- A bar along the hull of an underwater drone. It ties the rear frame to the hull, and users clamp tools to it.
- Tool clamps grip 6 mm round bar. A tool must be able to be pinned against sliding.
- Front end: butts on the flat face of an 8 mm thick eye. An M3 × 25 stud passes through the eye and stands out 8.5 mm.
- Rear end: 92.5 mm from that face, in a 6.1 mm socket 4 mm deep. An M3 × 10 screw comes through the socket's 2.4 mm floor.
- Loads: a 0.5 kg tool at three times its weight, 15 N anywhere along the bar; 70 N of pull lengthwise when the drone hangs from its tether.
- Salt water and scratches from clamps. The stud and the screw are stainless steel.
- 12,000 a year.

The clamps fix the diameter at 6 mm, so what remains is material, ends and holes. I turn the bar from 6061-T6 and anodise it.

Each end has an M3 thread 10 mm deep. It takes the stud's 8.5 mm at the front and the screw's 7.6 mm at the rear, far more than 70 N needs. Salt water between stainless steel and aluminium would eat the bar's threads, and anodising alone doesn't prevent that, so the stud and the screw are set in neutral-cure alkoxy silicone sealant, which fills the threads and keeps the water out. This kind harms neither aluminium nor plastics. The rims have 0.3 mm chamfers, which help the bar into its socket.

Two 2.5 mm holes cross the bar, 22.5 and 70.5 mm from the front end, for pinning a tool. They lie clear of both threads. With 15 N right at the first hole, the moment is 15 × 22.5 × 70/92.5 = 255 N mm. The drilled section has 8.2 mm³, which gives 31 MPa.

CAD program (OpenSCAD, mm):

```openscad
// Rear rail. Z runs forward along the bar: its front end, on the eye's face, is at Z = -37.5 and its rear end at Z = -130.
// Of RAIL_HOLES only -60 and -108 fall on this bar.
// The stud and the screw are set in neutral-cure alkoxy silicone sealant, which keeps salt water out of the threads.

$fn = 96;

RAIL_D = 6;
RAIL_REAR_END = 130;
EYE_Z = -33.5;
EYE_W = 8;
RAIL_HOLES = [98, 52, 13, -60, -108];
RAIL_HOLE_D = 2.5;
RAIL_THREAD_L = 10;
eps = 0.01;

REAR_RAIL = [-RAIL_REAR_END, EYE_Z - EYE_W / 2];

// A drilled hole with its point, up from Z = 0; it is drawn at the thread's size as deep as the thread goes.
module blind(d, depth, thread_d, thread_l) {
    rotate_extrude()
        polygon([
            [0, -eps],
            [thread_d / 2, -eps],
            [thread_d / 2, thread_l],
            [d / 2, thread_l],
            [d / 2, depth],
            [0, depth + d / 2 * tan(20)]
        ]);
}

module rail(z0, z1) {
    r = RAIL_D / 2;
    difference() {
        rotate_extrude()
            polygon([[0, z0], [r - 0.3, z0], [r, z0 + 0.3], [r, z1 - 0.3], [r - 0.3, z1], [0, z1]]);

        translate([0, 0, z0])
            blind(2.5, RAIL_THREAD_L + 2, 3, RAIL_THREAD_L);
        translate([0, 0, z1])
            mirror([0, 0, 1])
                blind(2.5, RAIL_THREAD_L + 2, 3, RAIL_THREAD_L);

        for (z = RAIL_HOLES)
            if (z0 < z && z < z1)
                translate([0, 0, z])
                    rotate([90, 0, 0])
                        cylinder(d = RAIL_HOLE_D, h = RAIL_D + 2, center = true);
    }
}

rail(REAR_RAIL[0], REAR_RAIL[1]);
```
